One cheek of a robot's wrist fork holds a gear unit on its inner face, and that unit's input shaft comes out through the cheek. We need the piece that centres the unit on the cheek and carries the shaft's bearings.

Depths run inward from the cheek's outer face. The cheek has a 65 mm recess, 6 mm deep, then a 40 mm bore to its inner face at 12 mm. The unit's output seats there. It has a 40 mm centre bore with an O-ring at 14 to 16 mm, and eight M5 threads on a 53 mm circle. The 10 mm shaft needs ball bearings 10 × 22 × 6 at 0 to 6 and 19 to 25 mm, and a 10 × 19 × 7 lip seal at 11 to 18 mm.

Inside is gear oil; outside, a belt runs dry 2.5 mm above the cheek. The belt pulls sideways on the shaft. 1,500 a year.

Bearings, seal and both centring bores share one axis, so a single turned sleeve does the whole job. Its 39.96 mm spigot passes through the cheek into the gear unit and lines up the two. The tip tapers by 0.75 mm over 1.3 mm, so that it enters the O-ring without cutting it.

A 64 mm flange, 2.5 mm thick, lies in the cheek's recess under the heads of the unit's own eight M5 screws. They clamp sleeve, cheek and unit together, so the sleeve needs no screws of its own. The screw heads end 1 mm below the belt.

Inside, each end has a 21.99 mm bearing seat, 6 mm deep. A 16 mm neck between seal and outer bearing gives both a shoulder. I use 42CrMo4 steel because the flange is thin and sits under highly loaded screws. The sleeve is turned from bar, drilled and phosphated.

The part in build123d (millimetres):

```python
"""Centring sleeve. z rises outward along the shaft: the cheek's outer face is at z = 60, its inner face at z = 48."""

import math
from collections import namedtuple
from build123d import *

def up(z):
    return Pos(0, 0, z)


def polar(radius, angle):
    return radius * math.cos(math.radians(angle)), radius * math.sin(math.radians(angle))


def ring(at, circle, count, first=0):
    """Places spaced evenly on a pitch circle."""
    return [at * Pos(*polar(circle / 2, first + 360 * k / count)) for k in range(count)]


def steps(z, *lands):
    """The (radius, z) outline of lands (diameter, z at its end) that follow each other from z."""
    points = []
    for d, end in lands:
        points += [(d / 2, z), (d / 2, end)]
        z = end
    return points


Flat = namedtuple("Flat", "at width height corner above")  # a milled face, and how much stands over it
Bore = namedtuple("Bore", "at lands cored sealed", defaults=(None,))  # lands: (diameter, depth); cored: its diameter before machining; sealed: the diameter that a seal enters
Tapped = namedtuple("Tapped", "places size depth through fine", defaults=(False, None))  # fine: its pitch, if not the coarse one
Drilled = namedtuple("Drilled", "places d depth")
Gallery = namedtuple("Gallery", "places d depth")  # an oil way that ends in the drill's point
Reamed = namedtuple("Reamed", "places d depth")
Sunk = namedtuple("Sunk", "places d above")  # a counterbore or spot face whose floor is at the place
Notch = namedtuple("Notch", "places")  # the 90 degree reference notch that a gauge pin drops into
Round = namedtuple("Round", "outer inner", defaults=(None,))  # a turned piece's outlines, z rising
PITCH = {3: 0.5, 4: 0.7, 5: 0.8, 6: 1, 8: 1.25, 10: 1.5, 12: 1.75}
CLEAR = {3: 3.4, 4: 4.5, 5: 5.5, 6: 6.6, 8: 9, 10: 11, 20: 22}
LEAD_IN = 0.4  # chamfer on seats and shaft ends
Chamfer = namedtuple("Chamfer", "width length angle")  # angle: of the whole cone
EDGE_BREAK, SEAL_LEAD_IN = Chamfer(LEAD_IN, LEAD_IN, 90), Chamfer(0.75, 1.3, 60)  # a fitted O-ring stands 0.35 proud
RUN_OUT = 3  # pitches drilled beyond a blind thread


def spigot_tip(d, z, way):
    """The tapered end at z of a spigot that points up (1) or down (-1) into an O-ring; z rising."""
    return [(d / 2, z - way * SEAL_LEAD_IN.length), (d / 2 - SEAL_LEAD_IN.width, z)][::way]


def pitch_of(cut):
    return cut.fine or PITCH[cut.size]


NOTCH = 4
RING_GROOVE = 2
Wave = namedtuple("Wave", "flange pilot circle output out_circle out_screw centre cup seat length")
WRIST_WAVE = Wave(112, 96, 104, 88, 53, 5, 40, 81, 23, 30)  # size 32
WAVE_OUT_SCREWS = 8
BEARINGS = {"6900": (10, 22, 6), "6700": (10, 15, 4), "6304": (20, 52, 15), "6704": (20, 27, 4), "6804": (20, 32, 7), "3806": (30, 42, 10), "6808": (40, 52, 7),
            "6810": (50, 65, 7), "63801": (12, 21, 7)}
HOUSING_SEAT = {name: outer - 0.01 for name, (_, outer, _) in BEARINGS.items()}  # M6
WRIST_SEALS = {"Spindle": (10, 19, 7), "A4": (32, 40, 5), "A5": (20, 26, 4), "A6": (10, 14, 3)}
FORK_GAP = 48
FORK_SIDE = 60
HUB_SPIGOT = WRIST_WAVE.centre - 0.04
SLEEVE_FLANGE = 64
CARTRIDGE_Z = 35


def spindle_bore(z):
    """A bearing at each end, and the lip seal behind the inner one."""
    return steps(z, (BEARING_SEAT, z + 6), (WRIST_SEALS["Spindle"][1], z + SEAL_BACK), (16, FORK_SIDE - 6), (BEARING_SEAT, FORK_SIDE))


SEAL_BACK = 14
BEARING_SEAT = HOUSING_SEAT["6900"]
SLEEVE_TOP = FORK_GAP + 8.5  # its flange lies under the heads of the gear unit's M5 screws
SLEEVE = Round(spigot_tip(HUB_SPIGOT, CARTRIDGE_Z, -1) + steps(CARTRIDGE_Z, (HUB_SPIGOT, FORK_SIDE - 6), (SLEEVE_FLANGE, SLEEVE_TOP), (WRIST_WAVE.centre, FORK_SIDE))[1:], spindle_bore(CARTRIDGE_Z))
SLEEVE_CUTS = [Drilled(ring(up(SLEEVE_TOP), WRIST_WAVE.out_circle, WAVE_OUT_SCREWS, 22.5), CLEAR[5], 2.5)]


def revolved(points, at=Pos(), corner=0):
    """A solid of revolution through (radius, z) points."""
    with BuildPart() as solid:
        with BuildSketch(Plane.XZ) as half:
            with BuildLine():
                Polyline(*points, close=True)
            make_face()
            if corner:
                fillet([vertex for vertex in half.vertices() if vertex.X > 0], corner)
        revolve(axis=Axis.Z)
    return at * solid.part


def rod(at, z, *lands):
    """A stepped round bar."""
    return revolved([(0, z), *steps(z, *lands), (0, lands[-1][1])], at)


def eased(points):
    """A closed anticlockwise outline with a lead-in chamfer on each square outer corner; grooves keep their edges."""
    out = []
    for k, (a, b, c) in enumerate(zip(points[-1:] + points[:-1], points, points[1:] + points[:1])):
        into, away = Vector(b) - Vector(a), Vector(c) - Vector(b)
        groove = any(r == b[0] and abs(z - b[1]) == RING_GROOVE for r, z in (points[k - 3], points[(k + 3) % len(points)]))
        if b[0] and not groove and min(into.length, away.length) > 2 * LEAD_IN and into.normalized().cross(away.normalized()).Z > 0.99:
            out += [tuple(Vector(b) + way.normalized() * LEAD_IN)[:2] for way in (-into, away)]
        else:
            out.append(b)
    return out


def half_section(size):
    inner = size.inner or [(0, size.outer[0][1]), (0, size.outer[-1][1])]
    return eased(size.outer + inner[::-1])


def drill_point(d, angle=140):
    return d / 2 * math.tan(math.radians(90 - angle / 2))


def bore_lands(bore):
    """Diameter, start, depth and lead-in of each land; one without a seal behind a narrow shoulder has none."""
    return [(d, top, depth, SEAL_LEAD_IN if d == bore.sealed else EDGE_BREAK if wider - d >= 20 else Chamfer(0, 0, 0))
            for (wider, top), (d, depth) in zip([(math.inf, 0), *bore.lands], bore.lands)]


def cutters(cut):
    """The metal that one machined feature takes away."""
    if isinstance(cut, Flat):
        with BuildPart() as layer:
            with BuildSketch():
                Circle(cut.corner) if cut.width == cut.height == 2 * cut.corner else RectangleRounded(cut.width, cut.height, cut.corner - 0.01)
            extrude(amount=cut.above + 1)
        return [cut.at * layer.part]
    if isinstance(cut, Bore):
        points = [(0, 0)]
        for d, top, depth, lead_in in bore_lands(cut):
            points += [(d / 2 + lead_in.width, -top), (d / 2, -top - lead_in.length), (d / 2, -depth)]
        return [revolved([*dict.fromkeys(points), (0, -depth)], cut.at)]
    if isinstance(cut, Sunk):
        tool = rod(Pos(), 0, (cut.d, cut.above + 1))
    elif isinstance(cut, Tapped) and not cut.through:
        core, floor = cut.size - pitch_of(cut), -cut.depth - RUN_OUT * pitch_of(cut)
        tool = revolved([(0, 0), *steps(0, (cut.size, -cut.depth), (core, floor)), (0, floor - drill_point(core))])
    elif isinstance(cut, Notch):
        tool = revolved([(0, 0.5), (NOTCH / 2 + 0.5, 0.5), (0, -NOTCH / 2)])
    elif isinstance(cut, Gallery):
        tool = revolved([(0, 0), *steps(0, (cut.d, -cut.depth)), (0, -cut.depth - drill_point(cut.d, 118))])
    elif isinstance(cut, Reamed):
        tool = revolved([(0, 0), *steps(0, (cut.d, -cut.depth), (cut.d - 0.2, -cut.depth - 1)), (0, -cut.depth - 1 - drill_point(cut.d - 0.2))])
    else:
        tool = rod(Pos(), 0, (cut[1], -cut.depth))
    return [place * tool for place in cut.places]


def machine(cuts):
    """Takes the listed faces, bores and holes out of the part that is being built."""
    for cut in cuts:
        add(cutters(cut), mode=Mode.SUBTRACT, clean=False)


size = SLEEVE
cuts = SLEEVE_CUTS

with BuildPart() as piece:
    add(revolved(half_section(size)))
    machine(cuts)

result = piece.part
```
